This part joins a safety hook to the wire rope of a lifeline, and lets the hook spin. The rope's thimble hangs on it; its loop is 14 mm wide inside. Below, the hook's stem comes up through it inside a red sleeve, under a nut.

Heights are from the eye's underside, 0.1 mm above a washer 20 mm in diameter:

- Sleeve: 16.8 mm outside, 19.5 mm long.
- Nut: 19 mm across with two flats at 17 mm, 4 mm high, underside at 19.7 mm. It is fitted and tightened from above. The stem ends at 25.2 mm.
- Two 2.5 mm shear pins, opposite each other at 12.9 mm, hold the sleeve in the eye. In a fall they break at 2 kN. The nut must then drop 3.7 mm onto a solid seat, and the sleeve must show below.

The connector standard asks 22 kN. It is used outdoors, and we make 10,000 a year.

At 22 kN, with impact, this wants a forging: 42CrMo4, drop forged flat with 7 degrees of draft, drilled, hardened and zinc plated.

It is a barrel under a bow. The barrel is 23 mm across and 20.5 mm high, with a 17 mm bore for the sleeve. A recess 19.5 mm wide and 4.5 mm deep puts the nut's seat at 16 mm, which gives the 3.7 mm drop. The bow's crown bars a drill from above, so the recess is cut from below, with a back-counterboring tool put up through the bore. The nut then lands on about 45 mm², 490 MPa at 22 kN, which is why the eye is hardened. One cross hole at 12.9 mm takes both shear pins.

The bow is 8 mm round, to pass the thimble's 14 mm loop. Its window is 27 mm wide, so the 19 mm nut goes in. That leaves 5 mm between each flat and the bow, too little for a common 17 mm spanner: the nut is tightened with one whose jaws are ground slimmer than that. Thin webs tie the bow's feet to the barrel.

The two legs carry 22 kN / 100.5 mm² = 219 MPa. The crown also bends over the thimble, and only a pull test will settle that.

The model, in CadQuery:

```python
"""Hook eye. y points up and starts at the washer's underside, 2.1 mm below the eye's own underside."""

import math

import cadquery as cq

FORGE_DRAFT = 7
BARREL_D = 23
BARREL_H = 20.5
WASHER_T = 2
SHEAR_PIN = 2.5
SHEAR_PIN_Y = 15
SWIVEL_BORE = 17
RECESS_D = 19.5
RECESS_H = 4.5
BARREL_FOOT = WASHER_T + 0.1
BOW_D, BOW_R, BOW_TOP = 8, 17.5, 65.5


def hook_eye_forging():
    crown = BOW_TOP - BOW_D / 2 - BOW_R

    # The bow's legs lean out from (5, 6) and turn upright at (BOW_R, 19) with a bend of radius 10
    lean = math.atan2(19 - 6, BOW_R - 5)
    setback = 10 * math.tan((math.pi / 2 - lean) / 2)
    bend_x = BOW_R - setback * math.cos(lean)
    bend_y = 19 - setback * math.sin(lean)
    bow = (
        cq.Workplane("XY")
        .moveTo(5, 6)
        .lineTo(bend_x, bend_y)
        .tangentArcPoint((BOW_R, 19 + setback), relative=False)
        .lineTo(BOW_R, crown)
        .threePointArc((0, crown + BOW_R), (-BOW_R, crown))
        .lineTo(-BOW_R, 19 + setback)
        .tangentArcPoint((-bend_x, bend_y), relative=False)
        .lineTo(-5, 6)
    )
    foot = cq.Plane(origin=(5, 6, 0), xDir=(0, 0, 1), normal=(BOW_R - 5, 19 - 6, 0))
    eye = cq.Workplane(foot).circle(BOW_D / 2).sweep(bow)

    # The web between the legs and the barrel, its corners buried in the bow
    web_top = BARREL_FOOT + BARREL_H - 0.3
    web = (
        cq.Workplane("XY")
        .polyline([
            (6, 8), (BOW_R, 18), (BOW_R, web_top),
            (-BOW_R, web_top), (-BOW_R, 18), (-6, 8),
        ])
        .close()
        .extrude(2.8, both=True, taper=FORGE_DRAFT)
    )
    barrel = (
        cq.Workplane("XZ", origin=(0, BARREL_FOOT, 0))
        .circle(BARREL_D / 2)
        .extrude(-BARREL_H)
    )
    return eye.union(web).union(barrel)


bore = cq.Workplane("XZ").circle(SWIVEL_BORE / 2).extrude(1.5 * BARREL_H, both=True)
recess = (
    cq.Workplane("XZ", origin=(0, BARREL_FOOT + BARREL_H, 0))
    .circle(RECESS_D / 2)
    .extrude(RECESS_H, both=True)
)
shear_pin = (
    cq.Workplane("XY", origin=(0, SHEAR_PIN_Y, 0))
    .circle(SHEAR_PIN / 2)
    .extrude(BARREL_D, both=True)
)

result = hook_eye_forging().cut(bore).cut(recess).cut(shear_pin)
```
